A drone motor's shaft ties the propeller, the rotating cap and two bearings together. Measured in mm up from the lower bearing's lower face, the bearings (5 bore, inner ring 6.9 across) lie at 0 to 5 and 17 to 22. The cap's 5.00 bore runs from 25.5 to 30.5. Above it come a propeller hub, 8.5 high with a 5.03 bore, and an M5 lock nut 5 high. From below, an M3 × 5 screw with a 0.5 washer must clamp the inner rings and the spacer between them. The propeller pulls up with 40 N at as much as 20,000 rpm. Each craft has four, so 40,000 are made a year.

The shaft must run true in its bearings, grip the cap and pass 40 N down to the end screw. I head it from 42CrMo4 wire. That forms the collar without cutting a thicker bar down along its whole length, which counts at 40,000 a year. It is then hardened and ground on the journal and the cap seat.

The collar is 6.6 mm across, so it touches only the 6.9 mm inner ring. Its 3.5 mm length fills the gap between bearing and cap.

Above it the seat is 5.03 mm, a 0.03 mm press in the cap. The 5 mm stud ends at 45.5 mm, 1.5 mm beyond the nut, so the lock ring is fully engaged.

The foot stops 0.3 mm inside the lower bearing. The washer therefore bears on the ring and not on the shaft. The M3 hole in the foot leaves a 1 mm wall, and lift there is only 40 N / 12.6 mm² = 3 MPa.

The part in FreeCAD (millimetres):

```python
"""Shaft, upright; z = 0 lies 2.5 mm below the lower bearing's lower face."""

import FreeCAD as App
import Part
from FreeCAD import Vector

TUBE_TOP = 24.5
BEARING_W = 5
BEARING_Z = (2.5, TUBE_TOP - BEARING_W)
CAP_FLOOR = 28
CAP_TOP = 33
SHAFT_D = 5
SHAFT_SEAT_D = 5.03
COLLAR_D = 6.6
SHAFT_TIP = 48
SHAFT_TAP = 6
SHAFT_FOOT = BEARING_Z[0] + 0.3  # inside the lower bearing, so that the washer bears on its inner ring

r = SHAFT_D / 2
points = [(0, SHAFT_FOOT), (r - 0.3, SHAFT_FOOT), (r, SHAFT_FOOT + 0.3), (r, TUBE_TOP), (COLLAR_D / 2, TUBE_TOP), (COLLAR_D / 2, CAP_FLOOR),
          (SHAFT_SEAT_D / 2, CAP_FLOOR), (SHAFT_SEAT_D / 2, CAP_TOP - 0.3), (r, CAP_TOP), (r, SHAFT_TIP - 0.5), (r - 0.5, SHAFT_TIP),
          (0, SHAFT_TIP)]
profile = Part.Face(Part.makePolygon([Vector(x, 0, z) for x, z in points + points[:1]]))
part = profile.revolve(Vector(0, 0, 0), Vector(0, 0, 1), 360)
part = part.cut(Part.makeCylinder(1.5, SHAFT_TAP, Vector(0, 0, SHAFT_FOOT)))
part = part.cut(Part.makeCylinder(1.25, SHAFT_TAP + 2, Vector(0, 0, SHAFT_FOOT)))

result = part
Part.show(result)
```
